- Job: the visible cap over the filler of a disinfection robot's liquid tank. Staff turn it by hand, with up to 3 N·m.
- Datum: the flat top of the robot's head, on the filler's axis. The flat reaches to a radius of 67 mm, then the surface falls away.
- It carries a round PVC plug with the thread, 72 mm in diameter, whose flat top is 27 mm above the datum.
- It hides three screw heads at a radius of 48 mm, 7.6 mm across and 2.2 mm high.
- The tank breathes through a 2 mm hole in the plug's side, so air must get in under the cap.
- Nothing may stand higher than 32 mm above the datum.
- Surroundings: UV-C light thrown back by the room (the head shades the cap from the tubes), hydrogen peroxide mist, daily wiping.
- 300 a year.

The cap is a shallow dish that has to look clean, give a grip and let air through. At 300 a year, vacuum forming in ASA needs only a simple tool. The dish has 1.7 times the area of its mouth, so a wall of 2 mm on average takes 3.5 mm sheet. Even if the top stays that thick, it ends at 30.5 mm, under the limit of 32 mm. ASA keeps its white in sunlight, but UV-C yellows it and in time makes its surface brittle. Only light thrown back by the room reaches the cap, so this goes slowly; a cap that shows fine cracks must be changed.

The rim is 135 mm across, which covers the screws with room to spare and gives the hand a large grip. The side leans in by 1.5 mm over its height, about 3°, so that it leaves the tool. The top edge is rounded to 5 mm for wiping and for even stretch.

The rim ends 0.5 mm above the head. That leaves a slit of about 210 mm², against 3 mm² for the vent hole. The inside of the top lies on the plug at 27 mm and is glued there. Over a 72 mm disc, 3 N·m makes only 0.04 MPa of shear at the edge, so no screw has to pierce the cap.

The part in CadQuery (millimetres):

```python
"""Filler cap. Heights count from the floor under the robot; the datum, the flat top of its head, is at z = DOME_TOP."""

import cadquery as cq

HEIGHT = 1840
DOME_TOP = 1811
CAP_R, CAP_T = 67.5, 2
CAP = [(CAP_R, DOME_TOP + 0.5), (CAP_R - 1.5, HEIGHT), (0, HEIGHT)]


def make_filler_cap():
    return (
        cq.Workplane("XZ")
        .polyline(CAP + [(0, DOME_TOP + 0.5)])
        .close()
        .revolve(360, (0, 0), (0, 1))
        .edges(">Z")
        .fillet(5)
        .faces("<Z")
        .shell(-CAP_T)
    )


result = make_filler_cap()
```
